This is the last gear and horn shaft of a waterproof steering servo. z = 0 is the underside of its teeth.

- Drive: a glass-filled PBT pinion, 9 teeth, module 0.6, 22.5°, shift +0.2, tip 6.72, 10.8 away, from z 0 to 5.85; ratio 3:1. The wheel above that pinion comes within 3.5 of our axis, from z 5.85.
- Lower guide: a 5.0 boss, top at z 0.9, clear down to z -2.0.
- Potentiometer: 3.0 shaft to z 4.7, with a blade 1.6 thick over its last 3.
- Ball bearing 6 × 10 × 2.5, from z 9.0.
- O-ring, 1.2 cord, in a 7.8 gland, z 11.5 to 13.1.
- Horn: 25-tooth spline, 5.9 across, z 14.0 to 18.4, with a 2.0 screw hole.
- Case stops: 1.5 from the axis toward the pinion, from radius 5.3 and z 6.0 up; travel 90° each way.

Room is 17.5 across. Stall gives 0.59 N·m and 29 N sideways at the horn. 200,000 a year.

Stall puts 590 / 8.1 = 73 N on a tooth. Acetal runs well against the filled pinion and yields at 68 MPa; with 27 teeth and a face of 5.5 the root sees about 42. Wheel, shaft and spline are moulded in one, so no joint carries the torque.

The wheel is 17.04 across, cored out above a 2.0 web. A 5.11 bore below runs on the boss. The collar, 6.5 across, slips past the neighbouring wheel and stops the bearing, which presses on a 6.04 seat after passing the 5.9 seal land freely.

The potentiometer's blade floats in a slot, where four crush ribs take up its play. The lug is 3 wide and reaches radius 7.2, so its flanks meet the stops at 90°. Between the core from below and the screw hole 1.4 stays solid, so water can't pass. All teeth, the land and the spline lie in one mould half, so no parting line crosses the seal.

CAD program (CadQuery, mm):

```python
"""Output gear. z = 0 is the underside of the teeth."""

import math
import cadquery as cq


class Stage:
    def __init__(self, module, pinion, wheel, shift, angle, pinion_addendum, wheel_addendum, backlash):
        self.module, self.pinion, self.wheel = module, pinion, wheel
        self.shift, self.angle = shift, angle
        self.pinion_addendum, self.wheel_addendum = pinion_addendum, wheel_addendum
        self.backlash = backlash


DRAFT, RIB_DRAFT, COVER_DRAFT, PAD_DRAFT = 0.5, 1, 2, 5
LEAD_IN = 0.3
ROOT_R = 0.4
DECK_Z, DECK_T = 21.2, 1.0
UNDER_DECK_Z = DECK_Z - DECK_T
STAGE_4 = Stage(0.6, 9, 27, 0.2, 22.5, 0.9, 0.9, 0.08)  # PBT-GF30 on acetal, 73 N: root stress 41 / 42 MPa in pinion / wheel; 70 / 71 as a peak at the notch, where acetal bears 87
ROOT_CLEARANCE, ROOT_HEIGHT = 0.2, 0.45  # under the mate's tip, and of the full-round root, in modules
centres = lambda stage: stage.module * (stage.pinion + stage.wheel) / 2
DECK_GAP, WHEEL_GAP, FACE_GAP = 0.3, 0.45, 0.35  # under gear 1, above it, and between the other faces
GEAR_1_FACE, GEAR_2_FACE, GEAR_3_FACE, OUTPUT_FACE = 1.0, 1.5, 2.8, 5.5
GEAR_1_Z = DECK_Z + DECK_GAP
GEAR_2_Z = GEAR_1_Z + GEAR_1_FACE + WHEEL_GAP
GEAR_3_Z = OUTPUT_Z = GEAR_2_Z + GEAR_2_FACE + FACE_GAP
GEAR_3_H = OUTPUT_FACE + FACE_GAP + GEAR_3_FACE
GATE_WELL_D, GATE_WELL_H = 1.8, 0.35  # wells that hide the stubs of pin gates
OUTPUT_GATE_X = -5.1
OUTPUT_WEB, OUTPUT_RIM_D = 2.0, 11.4
HUB_D, HUB_H, HUB_SOCKET_H, HUB_PLAY, COLLAR_D = 8.0, 1.6, 2.6, 0.11, 6.5
LUG_T, LUG_R, LUG_Z = 3.0, 7.2, 33.3
STOP_Z = 30.8
SPLINE_D, SPLINE_TEETH, SPLINE_DEPTH, SPLINE_L, SPLINE_TOP_Z = 5.9, 25, 0.25, 4.4, 43.2
SPLINE_ROOT_W, SPLINE_FLANK, SPLINE_CHAMFER = 0.1, 42, 0.1
LAND_D = SPLINE_D  # under the O-ring; the bearing passes over it without touching
SEAT_PRESS, SHAFT_CORE_D, SHAFT_CORE_Z = 0.04, 1.7, 34.8
HORN_HOLE_D = 2.0
HORN_HOLE_L = 7
JOURNAL_D = 5.0
KEY_Z, KEY_FLOAT, KEY_PLAY, KEY_RIB_Y, KEY_END_ROOM = 26.9, 0.2, 0.1, 0.8, 0.5
CRUSH_R, CRUSH = 0.3, 0.04  # ribs that yield by so much
BEARING_BORE_D = 6
BEARING_W = 2.5
BEARING_Z = GEAR_3_Z + GEAR_3_H + FACE_GAP
POT_SHAFT_D = 3
POT_BLADE_T = 1.6
POT_SHAFT_L = 10.5
POT_SEAT_H = 1.2
POT_Z = UNDER_DECK_Z - POT_SEAT_H


def up(z, x=0):
    """A sketch plane at height z that faces up."""
    return cq.Plane(origin=(x, 0, z), xDir=(1, 0, 0), normal=(0, 0, 1))


def down(z, x=0):
    """A sketch plane at height z that faces down."""
    return cq.Plane(origin=(x, 0, z), xDir=(1, 0, 0), normal=(0, 0, -1))


def slope(degrees):
    return math.tan(math.radians(degrees))


def polar(radius, angle):
    return radius * math.cos(angle), radius * math.sin(angle)


def turned(*points):
    """A profile of (radius, z) points revolved about the z axis."""
    return cq.Workplane("XZ").polyline(points).close().revolve(360, (0, 0, 0), (0, 1, 0))


def core_pin(d, depth, lead=LEAD_IN, taper=0):
    """A moulded hole with its lead-in, from z = 0 down."""
    return turned((0, 0), (0, -depth), (d / 2 - depth * slope(taper), -depth), (d / 2, -lead), (d / 2 + lead * slope(30), 0)).val()


def pinion_radius(stage):
    return stage.module * (stage.pinion / 2 + stage.shift + stage.pinion_addendum)


def wheel_radius(stage):
    return stage.module * (stage.wheel / 2 - stage.shift + stage.wheel_addendum)


def toothed(stage, teeth, shift, tip, mate_tip, phase, width):
    """An involute gear with full-round roots; at phase 0 a tooth points to +x, at 0.5 a gap."""
    module, angle = stage.module, math.radians(stage.angle)
    involute = lambda a: math.tan(a) - a
    base, root = module * teeth / 2 * math.cos(angle), centres(stage) - mate_tip - ROOT_CLEARANCE * module
    half_gap = lambda r: (math.pi / 2 - 2 * shift * math.tan(angle) + stage.backlash / 2) / teeth - involute(angle) + involute(math.acos(base / r))
    foot, past = max(base, root + ROOT_HEIGHT * module), tip + 0.05 * module
    radii = [foot + (past - foot) * (k / 5) ** 1.5 for k in range(6)]
    left, right = ([polar(r, side * half_gap(r)) for r in radii] for side in (1, -1))
    gap = (
        cq.Workplane("XY")
        .spline(right)
        .lineTo(past + module / 2, 0)
        .lineTo(*left[-1])
        .spline(left[::-1])
        .threePointArc((root, 0), right[0])
        .close()
        .extrude(width)
        .val()
    )
    gaps = (
        cq.Workplane("XY")
        .polarArray(0, (0.5 + phase) * 360 / teeth, 360, teeth)
        .eachpoint(lambda loc: gap.moved(loc))
    )
    return cq.Workplane("XY").circle(tip).extrude(width).cut(gaps)


def wheel(stage, width, toward=180):
    """A wheel with a tooth toward its pinion, which stands at that angle."""
    return toothed(stage, stage.wheel, -stage.shift, wheel_radius(stage), pinion_radius(stage), toward * stage.wheel / 360 % 1, width)


def spline_gap(lean):
    """The section of a gap in the spline, whose sides have receded by the lean."""
    half = lambda x: SPLINE_ROOT_W / 2 + x * slope(SPLINE_FLANK) + lean / math.cos(math.radians(SPLINE_FLANK))
    root, mouth = half(-lean), half(2 * SPLINE_DEPTH)
    return [(-lean, -root), (2 * SPLINE_DEPTH, -mouth), (2 * SPLINE_DEPTH, mouth), (-lean, root)]


def bladed(plane, d, across, height):
    """The potentiometer's blade: round, with a flat toward +x and one toward -x."""
    flats = cq.Workplane(plane).rect(across, 2 * d).extrude(height)
    return cq.Workplane(plane).circle(d / 2).extrude(height).intersect(flats)


def gate_well(x):
    """A dimple in a gear's underside, in which the stub of its gate stays below the face."""
    return cq.Workplane(up(0, x)).circle(GATE_WELL_D / 2).extrude(GATE_WELL_H, taper=30)


def crush_rib(length):
    """A round rib that stands on z = 0 and runs out in a lead-in."""
    return turned((0, 0), (CRUSH_R, 0), (CRUSH_R, length - 2 * LEAD_IN), (CRUSH_R / 2, length), (0, length)).val()


collar_z, spline_z, top = BEARING_Z - OUTPUT_Z, SPLINE_TOP_Z - SPLINE_L - OUTPUT_Z, SPLINE_TOP_Z - OUTPUT_Z

# wheel, cored out from above
core = (
    cq.Workplane(down(OUTPUT_FACE))
    .circle(OUTPUT_RIM_D / 2)
    .extrude(OUTPUT_FACE - OUTPUT_WEB, taper=PAD_DRAFT)
    .faces("<Z")
    .edges()
    .fillet(ROOT_R)
)
gear = wheel(STAGE_4, OUTPUT_FACE).cut(core)

# hub, collar, press seat of the bearing with its lead-in, and the O-ring's land
foot_r, seat_r = COLLAR_D / 2 + (collar_z - OUTPUT_WEB) * slope(DRAFT), (BEARING_BORE_D + SEAT_PRESS) / 2
gear = gear.union(
    turned(
        (0, -HUB_H), (HUB_D / 2 - HUB_H * slope(COVER_DRAFT), -HUB_H), (HUB_D / 2, 0), (HUB_D / 2, OUTPUT_WEB), (foot_r, OUTPUT_WEB + ROOT_R),
        (COLLAR_D / 2, collar_z), (seat_r, collar_z), (seat_r, collar_z + BEARING_W - LEAD_IN), (LAND_D / 2, collar_z + BEARING_W),
        (LAND_D / 2, spline_z - LEAD_IN), (SPLINE_D / 2 - SPLINE_CHAMFER, spline_z), (0, spline_z),
    )
)

# stop lug
lean = (STOP_Z - OUTPUT_Z - OUTPUT_WEB) * slope(RIB_DRAFT)
gear = gear.union(
    cq.Workplane(up(OUTPUT_WEB, LUG_R / 2))
    .rect(LUG_R, LUG_T + 2 * lean)
    .extrude(LUG_Z - OUTPUT_Z - OUTPUT_WEB, taper=RIB_DRAFT)
)

# spline with a broken end, and the pilot hole of the horn's screw
spline_h = SPLINE_L + LEAD_IN
inner, outer = SPLINE_D / 2 - SPLINE_CHAMFER, SPLINE_D / 2 + SPLINE_CHAMFER
gap = (
    cq.Workplane(up(spline_z - LEAD_IN))
    .polyline(spline_gap(0))
    .close()
    .workplane(offset=spline_h)
    .polyline(spline_gap(spline_h * slope(DRAFT)))
    .close()
    .loft(ruled=True)
    .val()
)
gaps = (
    cq.Workplane("XY")
    .polarArray(SPLINE_D / 2 - SPLINE_DEPTH, 180 / SPLINE_TEETH, 360, SPLINE_TEETH)
    .eachpoint(lambda loc: gap.moved(loc))
)
spline = (
    cq.Workplane(up(spline_z - LEAD_IN))
    .circle(SPLINE_D / 2)
    .extrude(spline_h, taper=DRAFT)
    .cut(turned((inner, top), (outer, top - 2 * SPLINE_CHAMFER), (outer, top)))
    .cut(gaps)
)
horn_hole = core_pin(HORN_HOLE_D, HORN_HOLE_L, lead=SPLINE_CHAMFER, taper=DRAFT)
gear = gear.union(spline).cut(horn_hole.moved(cq.Location(up(top))))

# from below: bore for the journal, room round the potentiometer's shaft, key slot with its ribs, a core, and the gate's well
bore_z, key_z, key_top = HUB_SOCKET_H - HUB_H, KEY_Z - OUTPUT_Z, POT_Z + POT_SHAFT_L + KEY_END_ROOM - OUTPUT_Z
rib = crush_rib(key_top - key_z)
ribs = (
    cq.Workplane(down(key_top))
    .rarray(POT_BLADE_T + 2 * (CRUSH_R - CRUSH), 2 * KEY_RIB_Y, 2, 2)
    .eachpoint(lambda loc: rib.moved(loc), useLocalCoordinates=True)
)
gear = (
    gear
    .cut(core_pin(JOURNAL_D + HUB_PLAY, HUB_SOCKET_H).moved(cq.Location(down(-HUB_H))))
    .cut(core_pin(POT_SHAFT_D + 2 * (KEY_FLOAT + KEY_PLAY), key_z - bore_z).moved(cq.Location(down(bore_z))))
    .cut(bladed(up(key_z), POT_SHAFT_D + 2 * KEY_FLOAT, POT_BLADE_T + 2 * KEY_PLAY, key_top - key_z))
    .union(ribs)
    .cut(cq.Workplane(up(key_top)).circle(SHAFT_CORE_D / 2).extrude(SHAFT_CORE_Z - OUTPUT_Z - key_top, taper=RIB_DRAFT))
    .cut(gate_well(OUTPUT_GATE_X))
)

result = gear
```
